The battery of a drifting buoy needs a holder between the ballast and the electronics tray. It also ties those two together.

Datum: centre of the ballast's flat top, z up. The pack measures 168 x 135 x 73 and weighs 3 kg. Foam needs 4.75 at each side and 6.75 above and below. The ballast has M4 threads at (±93, ±12). The tray's underside lies at z 88, with M4 screws coming down at (±100, ±54). The round hull leaves a radius of 122 at z 0, and more higher up.

The foam pushes the tray up with 380 N, which the holder must take. Knocks reach 5 g. A 25 mm strap with a loop at each end lifts the pack out, and no screw may lie under the pack. A compass is close by and salt water may leak in. We need 600 a year.

316 stainless suits the compass and a leak. At 600 a year it is laser cut as one cross from 1.5 mm sheet, folded and passivated.

Inside it measures 177.5 x 144.5, the pack plus its foam. The side walls stop at 66. The end walls rise to 88 and turn outward into flanges with clinch nuts for the tray's screws. Each of the four flange pieces takes 95 N about 10.5 mm from the wall. Over a width of 46.75 that is 95 x 10.5 / 17.5 = 57 MPa.

The floor runs out through each end wall as a foot 40 wide, so its screws stand beyond the pack. A 44 mm gap in wall and flange above each foot lets in a screwdriver and gives the strap's loop its room. Reliefs at the corners keep the folds apart.

CAD program (FreeCAD, mm):

```python
"""Battery box."""

import FreeCAD as App
import Part
from FreeCAD import Vector
import math

PACK_L = 168
PACK_W = 135
PACK_H = 73
PAD_GAP = 6.75
SIDE_GAP = 4.75
BOX_T, BOX_BEND, BOX_H, BOX_RELIEF, BOX_CORNER = 1.5, 1.5, 66, 2, 5
BOX_L, BOX_W = PACK_L + 2 * SIDE_GAP, PACK_W + 2 * SIDE_GAP
BOX_TALL, BOX_FLANGE = BOX_T + PACK_H + 2 * PAD_GAP, 18  # the end walls rise to the tray and are screwed to it
FOOT_W, FOOT_TIP = 40, 100  # the floor runs out through each end wall as a foot, so that no screw stands under the pack
BOX_SCREW_AT, TIE_AT = (93, 12), (100, 54)
M4_CLEAR = 4.5
M4_CLINCH = 5.4


def corners(x, y, centre=(0, 0)):
    return [(centre[0] + i * x, centre[1] + j * y) for i, j in ((1, 1), (-1, 1), (-1, -1), (1, -1))]


def bent_sheet(half, across, along, reach):
    """Extrude a symmetric profile by reach each way; half lists its square corners as (offset, z, bend radius)."""
    points = half + [(-u, z, r) for u, z, r in reversed(half)]
    spots = [across * u + Vector(0, 0, z) for u, z, r in points]
    bends = []
    for i, p in enumerate(spots):
        r = points[i][2]
        a = (spots[i - 1] - p).normalize() * r
        b = (spots[(i + 1) % len(spots)] - p).normalize() * r
        bends.append((p + a, p + (a + b) * (1 - 1 / math.sqrt(2)), p + b))
    edges = []
    for i, (start, middle, end) in enumerate(bends):
        edges.append(Part.LineSegment(bends[i - 1][2], start).toShape())
        if points[i][2]:
            edges.append(Part.Arc(start, middle, end).toShape())
    face = Part.Face(Part.Wire(edges))
    return face.translated(along * -reach).extrude(along * (2 * reach))


BOX_SCREWS, TIE_SCREWS = corners(*BOX_SCREW_AT), corners(*TIE_AT)

inside, outside, tip = BOX_L / 2, BOX_L / 2 + BOX_T, BOX_L / 2 + BOX_T + BOX_FLANGE
X, Y = Vector(1, 0, 0), Vector(0, 1, 0)

# the side walls
sides = bent_sheet([(BOX_W / 2 + BOX_T, 0, BOX_BEND + BOX_T), (BOX_W / 2 + BOX_T, BOX_H, 0),
                    (BOX_W / 2, BOX_H, 0), (BOX_W / 2, BOX_T, BOX_BEND)],
                   Y, X, BOX_L / 2 - BOX_BEND - BOX_RELIEF)
sides = sides.makeFillet(BOX_CORNER, [e for e in sides.Edges
                                      if e.CenterOfMass.z > BOX_H - 0.01 and e.BoundBox.XLength < 0.01])

# the end walls and their flanges, which tie the ballast to the tray and keep the tray from bowing over the foam
ends = bent_sheet([(outside, 0, BOX_BEND + BOX_T), (outside, BOX_TALL - BOX_T, BOX_BEND), (tip, BOX_TALL - BOX_T, 0),
                   (tip, BOX_TALL, 0), (inside, BOX_TALL, BOX_BEND + BOX_T), (inside, BOX_T, BOX_BEND)],
                  X, Y, BOX_W / 2 - BOX_BEND - BOX_RELIEF)
floor_l, floor_w = BOX_L - 2 * BOX_BEND, BOX_W - 2 * BOX_BEND
floor = Part.makeBox(floor_l, floor_w, BOX_T, Vector(-floor_l / 2, -floor_w / 2, 0))
box = sides.multiFuse([ends, floor]).removeSplitter()

# a gap in each end wall lets out the foot and the pull strap's loop
gap_x, gap_w = inside - BOX_BEND - BOX_RELIEF, FOOT_W + 2 * BOX_RELIEF
box = box.cut([Part.makeBox(2 * BOX_FLANGE, gap_w, BOX_TALL + 2, Vector(x, -gap_w / 2, -1))
               for x in (gap_x, -gap_x - 2 * BOX_FLANGE)])
box = box.makeFillet(BOX_CORNER, [e for e in box.Edges
                                  if abs(e.CenterOfMass.x) > tip - 0.01 and e.BoundBox.YLength < 0.01])
foot = Part.makeBox(2 * FOOT_TIP, FOOT_W, BOX_T, Vector(-FOOT_TIP, -FOOT_W / 2, 0))
foot = foot.makeFillet(BOX_CORNER, [e for e in foot.Edges if e.BoundBox.XLength < 0.01 and e.BoundBox.YLength < 0.01])
box = box.fuse(foot).removeSplitter()

holes = [Part.makeCylinder(d / 2, BOX_TALL + 2, Vector(x, y, -1))
         for spots, d in ((BOX_SCREWS, M4_CLEAR), (TIE_SCREWS, M4_CLINCH)) for x, y in spots]

result = box.cut(holes)
Part.show(result)
```
